Three thin leads run from the main bars of a 380 V cabinet to its control fuses. Nothing but the main breaker protects them, so they must never touch each other. Each has its own sleeve; your part keeps them apart on the way.

It stands on the steel mounting plate, 2 mm thick, which has two 4.5 mm holes one above the other, 14 mm apart. Midway between these holes the leads cross from right to left, one in front of the other, 50, 61 and 72 mm out from the plate's face. Each needs a passage of 4.8 mm and can be threaded through before its end is fixed. The back of the plate is open during assembly.

Heavy power wires cross in front; with the sleeves on their lugs they begin 83 mm from the plate. A live bar in a thin sleeve begins 8 mm to the right of the line through the plate's holes. The air is that of a closed cabinet in a room of up to 40 °C. One in each cabinet, 600 a year.

The job is to hold three live leads at fixed distances, close to a live bar, so the part itself must insulate. I rout it from 10 mm GPO-3 laminate: a plain upright plate, 26 mm wide and 79 mm high, with its upper corners rounded to 4 mm.

Three closed 4.8 mm holes at 50, 61 and 72 mm carry the leads. Open slots would be quicker to fill, but a lead could spring out of them. Between neighbouring holes 6.2 mm of laminate remains, so even leads with damaged sleeves cannot meet here.

Two M4 threads, 15 mm deep, are tapped into the lower edge for screws from behind the plate. This needs no foot and leaves no screw head in front, among the leads. Two screws also keep the spacer from turning, which would pull the leads out of line.

The height leaves 4 mm below the power wires and their sleeves. The 10 mm thickness, centred on the screws, stays 3 mm clear of the bar on the right.

The part in OpenSCAD (millimetres):

```openscad
// Lead spacer. Holds the three unfused leads of the control fuses apart. It stands on y = 0, screwed on from behind the plate.

$fn = 96;

CLEAT_T = 10;
CLEAT_THREAD_L = 15;
POST_THREAD = 4;
FUSE_LEAD_HS = [50, 61, 72];
SPACER_BORE = 4.8;
SPACER_W = 26;
SPACER_H = 79;
SPACER_R = 4;
SPACER_SCREW_PITCH = 14;
PITCH = [[2.5, 0.45], [3, 0.5], [4, 0.7], [5, 0.8], [6, 1], [8, 1.25]];
eps = 0.01;

// A blind tapped hole toward -z: the thread, then three pitches of core hole and the drill's point.
module tapped(d, depth) {
    core = (d - lookup(d, PITCH)) / 2;
    end = depth + 3 * lookup(d, PITCH);
    rotate_extrude()
        polygon([[0, eps], [0, -end - 0.6 * core], [core, -end], [core, -depth], [d / 2, -depth], [d / 2, eps]]);
}

module outline() {
    hull() {
        translate([-SPACER_W / 2, 0])
            square([SPACER_W, SPACER_H - SPACER_R]);
        for (side = [-1, 1])
            translate([side * (SPACER_W / 2 - SPACER_R), SPACER_H - SPACER_R])
                circle(r = SPACER_R);
    }
}

module spacer() {
    difference() {
        linear_extrude(height = CLEAT_T, center = true)
            outline();
        for (h = FUSE_LEAD_HS)
            translate([0, h, 0])
                cylinder(d = SPACER_BORE, h = CLEAT_T + 2 * eps, center = true);
        for (side = [-1, 1])
            translate([side * SPACER_SCREW_PITCH / 2, 0, 0])
                rotate([90, 0, 0])
                    tapped(POST_THREAD, CLEAT_THREAD_L);
    }
}

spacer();
```
